- Holds a forklift's load wheel on its fixed axle.
- The wheel runs on two ball bearings. The outer one's inner ring spans 35 to 48 mm in diameter; what lies outside that turns.
- The 35 mm axle ends 0.5 mm short of that ring's outer face and has an M12 thread in its centre.
- Side thrust of the wheel in a turn: about 3 kN, a quarter of its 12.4 kN load.
- Must come off with a spanner when the wheel is changed. Indoor floor dirt and damp.
- Two on each truck, 150 trucks a year.

The cap may touch only the ring that stands still. A plain disc of 46 mm diameter overlaps the inner ring by 5.5 mm all round and stays 1 mm inside its edge, clear of the turning parts. The 13.5 mm hole passes an M12 screw.

Between the screw's head and the ring the disc works as a small plate. With 3 kN and a 5 mm thickness the stress is about 1.5 x 3,000 / 5² = 180 MPa, below the 235 MPa yield of S235. A full M12 preload would bend the disc, so the screw is tightened lightly and locked with adhesive. The axle's end, 0.5 mm behind, limits any dishing.

A flat ring like this is laser cut from sheet with no further machining. Zinc plating protects it near the floor.

The model, in CadQuery:

```python
"""Axle cap."""

import cadquery as cq

CLEAR = {3: 3.4, 4: 4.5, 5: 5.5, 6: 6.6, 8: 9, 10: 11, 12: 13.5, 16: 17.5}
AXLE_CAP_T = 5

outer = 46
bore = CLEAR[12]
length = AXLE_CAP_T

result = cq.Workplane("XY").circle(outer / 2).circle(bore / 2).extrude(length)
```
